This half closes the underside of a servo gearbox and carries it on a bracket. Datum in mm: output axis x = y = 0, parting plane z = 0, motor toward +y.

- Other half: outline 60 × 95, corners R2, front at y = −24.5. M3 threads at (±26.4, −20.9), (±26.4, 66.9), (26.4, 12.5), (−26.4, 9). Locating holes Ø3.03 × 6.6 at (26.4, 39.5), (−26.4, −8.5).
- Gear shims rest at z = −6. Pins rise 15 from there: Ø3 at (9.37, 43.53) and (−9.33, 49.07), Ø4 at (−6.86, 25.6).
- Wheels to clear: Ø43.2 on the output axis, Ø26.6 and Ø31.9 on the first and second Ø3 pins.
- Output bush: body Ø10 × 6.5 below a Ø15 flange seated at z = −8.
- Sideways loads: bush 0.94 kN, Ø4 pin 0.7 kN.
- Bracket face at z = −15.3; M5 screws enter 6 at (±20.5, 0), (±20.5, 43.5).
- Indoors, greased. 10,000 a year.

At 10,000 a year a die-cast A380 shell pays for its tool, and only fits, screw holes and threads need cutting. Walls are about 2 mm, with 1.7° of draft outside and 4° inside.

The pins need holes 3 mm deep, which would pierce a 2 mm floor. A pad 26 mm wide and 2 mm high along the underside leaves 1 mm below them; pockets hollow it where no pin stands. The Ø4 pin presses on its hole with 700 N / (4 × 2.1 mm), about 83 MPa.

A boss 6.7 mm high surrounds the bush over its whole length and stops 0.6 mm short of the bracket. Four feet, 7.3 mm high, take 6.2 mm of M5 thread.

Pin and dowel holes are 0.03 mm tight and blind, so each pin is pressed until it bottoms. Bush seat, pin holes and dowel holes are cut from the inside in one set-up, which keeps the gear centres true. Six countersunk holes take the M3 screws from below.

The model, in CadQuery:

```python
"""Lower case. Here y = 0 is the front face, so the output axis, the brief's y = 0, stands at y = 24.5; x and z are as in the brief."""

import math
import cadquery as cq


def polar(origin, distance, angle):
    return (origin[0] + distance * math.cos(math.radians(angle)), origin[1] + distance * math.sin(math.radians(angle)))


def bearing_of(a, b):
    return math.degrees(math.atan2(b[1] - a[1], b[0] - a[0]))


CASE_W, CASE_L, CASE_R = 60, 95, 2
LOWER_H = 8
WALL = 2
DRAFT_OUT, DRAFT_BOSS, DRAFT_IN, DRAFT_CORE, DRAFT_LOW = 1.7, 2, 4, 4, 7
SEAM_BREAK, EDGE_R, ROOT_R = 0.2, 0.4, 0.8
OUTPUT, MOTOR = (0, 24.5), (0, 81)
SCREW_INSET = 3.6
SCREW_X = CASE_W / 2 - SCREW_INSET
CORNER_SCREWS = [(sx * SCREW_X, y) for sx in (1, -1) for y in (SCREW_INSET, CASE_L - SCREW_INSET)]
SIDE_SCREWS = [(SCREW_X, 37), (-SCREW_X, 33.5)]
CASE_SCREWS = CORNER_SCREWS + SIDE_SCREWS
DOWELS = [(SCREW_X, 64), (-SCREW_X, 16)]  # they guide the lid for its last 6 mm, before gear pins and motor pinion enter
DOWEL_D = 3
DOWEL_DEPTH = 6
LOBE_R, LOBE_BLEND, POCKET_R = 3, 1.5, 2.5  # metal round the screws
BOSS_D, BOSS_H = 19.2, 6.7
BUSH_SEAT = 10
FLANGE_T = 1
FLANGE_RECESS_D, FLANGE_RECESS_H = 15.6, 2  # its floor is the shoulder that the flange is pressed home on
SEAT_STOCK = 0.3  # left in cored seats for the cutter
PAD_R = 2
KEEL_W, KEEL_END, KEEL_H = 26, 89, 2  # the pad along the underside
KEEL_POCKETS = [((5, 50), 12, 26), ((2.5, 80.5), 15, 13)]
FOOT_D, FOOT_H = 9.6, 7.3
FEET = [(sx * 20.5, y) for sx in (1, -1) for y in (OUTPUT[1], 68)]
FOOT_THREAD, FOOT_TAP_DRILL, FOOT_THREAD_L, FOOT_HOLE_L = 5, 4.2, 6.2, 7.8  # M5 for the host's bracket
FOOT_CORE = 3.7
M3_CLEAR = 3.4
M3_SINK = 6.3
LEAD_IN = 0.3
STAGES = [(0.5, 12, 52), (0.6, 13, 52), (0.8, 11, 48), (1.0, 11, 42)]
CENTRES = [m * (small + large) / 2 for m, small, large in STAGES]
GEAR_3 = polar(OUTPUT, CENTRES[3], 105)
GEAR_2 = polar(GEAR_3, CENTRES[2], 96)
_span = math.dist(GEAR_2, MOTOR)
GEAR_1 = polar(GEAR_2, CENTRES[1], bearing_of(GEAR_2, MOTOR) - math.degrees(math.acos((CENTRES[1] ** 2 + _span**2 - CENTRES[0] ** 2) / (2 * CENTRES[1] * _span))))
AXES = [MOTOR, GEAR_1, GEAR_2, GEAR_3, OUTPUT]
PIN_D = {1: 3, 2: 3, 3: 4}  # ISO 8734 dowels
PIN_PRESS = 0.03
PIN_DEPTH = 3
PINS = [(AXES[n], d) for n, d in PIN_D.items()]


def rims(part, z, centres, d):
    """The circles of about diameter d round the centres at height z."""
    return part.newObject(
        [
            e
            for e in part.edges("%CIRCLE").vals()
            if abs(2 * e.radius() - d) < 1 and any((e.arcCenter() - cq.Vector(x, y, z)).Length < 0.01 for x, y in centres)
        ]
    )


def placed(tool, centres):
    """The tool, made round the z axis, repeated at the centres."""
    return cq.Workplane("XY").pushPoints(centres).eachpoint(lambda loc: tool.val().moved(loc))


def turned(profile):
    return cq.Workplane("XZ").polyline(profile).close().revolve(360, (0, 0, 0), (0, 1, 0))


def drafted_disc(d, z, amount, angle):
    """A disc drawn out from height z by amount, its wall leaning in by the draft angle."""
    end_r = d / 2 - abs(amount) * math.tan(math.radians(angle))
    profile = [(0, z), (d / 2, z), (end_r, z + amount), (0, z + amount)]
    return turned(profile if amount > 0 else profile[::-1])


def drafted_panel(centre, width, length, r, z, amount, angle):
    """A rounded panel drawn out from height z by amount, its walls leaning in by the draft angle."""
    panel = cq.Sketch().rect(width, length).vertices().fillet(r)
    return cq.Workplane("XY", origin=(centre[0], centre[1], z)).placeSketch(panel).extrude(amount, taper=angle)


def sunk_hole(z, way, d, depth, mouth):
    """The room of a hole that enters the face at z along way (1 up, -1 down), with a 90 degree mouth."""
    return turned([(r, z + way * h) for r, h in ((0, 0), (mouth / 2, 0), (d / 2, (mouth - d) / 2), (d / 2, depth), (0, depth))][::way])


def gear_room_outline(z, inset):
    """The gear room's outline at height z, drawn in by inset; each straight run ends in a tangent arc."""
    wall, lobe, reach = CASE_W / 2 - WALL, LOBE_R + inset, LOBE_R + LOBE_BLEND
    blend_x = wall - LOBE_BLEND

    def side(lobes):
        corner = [
            (SCREW_X - reach, WALL + inset),
            (SCREW_X - lobe, WALL + LOBE_BLEND),
            (SCREW_X - lobe, SCREW_INSET),
            (SCREW_X, SCREW_INSET + lobe),
            (blend_x, SCREW_INSET + lobe),
            (wall - inset, SCREW_INSET + reach),
        ]
        points = list(corner)
        for y in sorted(lobes):
            points += [
                (wall - inset, y - reach),
                (blend_x, y - lobe),
                (SCREW_X, y - lobe),
                (SCREW_X, y + lobe),
                (blend_x, y + lobe),
                (wall - inset, y + reach),
            ]
        return points + [(x, CASE_L - y) for x, y in reversed(corner)]

    right = side([y for x, y in SIDE_SCREWS + DOWELS if x > 0])
    left = side([CASE_L - y for x, y in SIDE_SCREWS + DOWELS if x < 0])
    points = right + [(-x, CASE_L - y) for x, y in left]
    outline = cq.Workplane("XY", origin=(0, 0, z)).moveTo(*points[-1])
    for run_end, arc_end in zip(points[::2], points[1::2]):
        outline = outline.lineTo(*run_end).tangentArcPoint(arc_end, relative=False)
    return outline.close().val()


def gear_room():
    """What the core leaves hollow in the lower half."""
    deep, recess = LOWER_H - WALL, FLANGE_RECESS_H - SEAT_STOCK
    inset = deep * math.tan(math.radians(DRAFT_IN))
    hollow = cq.Solid.makeLoft([gear_room_outline(0, 0), gear_room_outline(-deep, inset)], True)
    room = cq.Workplane(obj=hollow).faces("<Z").edges().fillet(ROOT_R)
    for centre, width, length in KEEL_POCKETS:
        pocket = drafted_panel(centre, width, length, POCKET_R, -deep, -KEEL_H, DRAFT_LOW)
        room = room.union(pocket.faces("<Z").edges().fillet(ROOT_R))
    room = room.union(placed(drafted_disc(FLANGE_RECESS_D - 2 * SEAT_STOCK, -deep, -recess, DRAFT_LOW), [OUTPUT]))
    return room.union(placed(drafted_disc(BUSH_SEAT - 2 * SEAT_STOCK, -deep - recess, -(WALL + BOSS_H - recess), DRAFT_CORE), [OUTPUT]))


def bush_seat(z):
    """The machined room of an output bush that enters the gear room's face at z."""
    return sunk_hole(z, -1, FLANGE_RECESS_D, FLANGE_RECESS_H, FLANGE_RECESS_D + 2 * LEAD_IN).union(
        sunk_hole(z - FLANGE_RECESS_H, -1, BUSH_SEAT, WALL + BOSS_H - FLANGE_RECESS_H, BUSH_SEAT + 2 * FLANGE_T)
    )


def lower_case_skin():
    skin = drafted_panel((0, CASE_L / 2), CASE_W, CASE_L, CASE_R, 0, -LOWER_H, DRAFT_OUT)
    skin = skin.faces(">Z").edges().chamfer(SEAM_BREAK)
    skin = skin.faces("<Z").edges().fillet(EDGE_R)
    for centres, d, high in (([OUTPUT], BOSS_D, BOSS_H), (FEET, FOOT_D, FOOT_H)):
        skin = skin.union(placed(drafted_disc(d, -LOWER_H, -high, DRAFT_BOSS), centres))
        skin = rims(skin, -LOWER_H, centres, d).fillet(ROOT_R)
        skin = rims(skin, -LOWER_H - high, centres, d).fillet(EDGE_R)
    keel = (
        cq.Workplane("XY", origin=(0, CASE_L / 2, -LOWER_H))
        .box(CASE_W - 2 * WALL, CASE_L - 2 * WALL, WALL, centered=(True, True, False))
        .union(drafted_panel((0, (OUTPUT[1] + KEEL_END) / 2), KEEL_W, KEEL_END - OUTPUT[1], PAD_R, -LOWER_H, -KEEL_H, DRAFT_LOW))
    )
    keel_root = cq.selectors.BoxSelector(
        (-KEEL_W / 2 - 0.1, OUTPUT[1] - 0.1, -LOWER_H - 0.1),
        (KEEL_W / 2 + 0.1, KEEL_END + 0.1, -LOWER_H + 0.1),
    )
    skin = skin.union(keel.edges(keel_root).fillet(ROOT_R))
    skin = rims(skin, -LOWER_H - KEEL_H, [OUTPUT], BOSS_D).fillet(ROOT_R)
    return skin.cut(placed(drafted_disc(FOOT_CORE, -LOWER_H - FOOT_H, FOOT_THREAD_L, DRAFT_CORE), FEET))


def lower_casting():
    return lower_case_skin().cut(gear_room())


floor, foot_end = WALL - LOWER_H, -LOWER_H - FOOT_H
case = lower_casting().cut(bush_seat(floor).translate((OUTPUT[0], OUTPUT[1], 0)))
for at, d in PINS:
    case = case.cut(placed(sunk_hole(floor, -1, d - PIN_PRESS, PIN_DEPTH, d + 2 * LEAD_IN), [at]))
case = (
    case.cut(placed(sunk_hole(0, -1, DOWEL_D - PIN_PRESS, DOWEL_DEPTH, DOWEL_D + 2 * LEAD_IN), DOWELS))
    .cut(placed(sunk_hole(-LOWER_H, 1, M3_CLEAR, LOWER_H, M3_SINK), CASE_SCREWS))
    .cut(placed(sunk_hole(foot_end, 1, FOOT_THREAD, FOOT_THREAD_L, FOOT_THREAD + 2 * LEAD_IN), FEET))
    .cut(placed(sunk_hole(foot_end, 1, FOOT_TAP_DRILL, FOOT_HOLE_L, FOOT_THREAD), FEET))
)

result = case
```
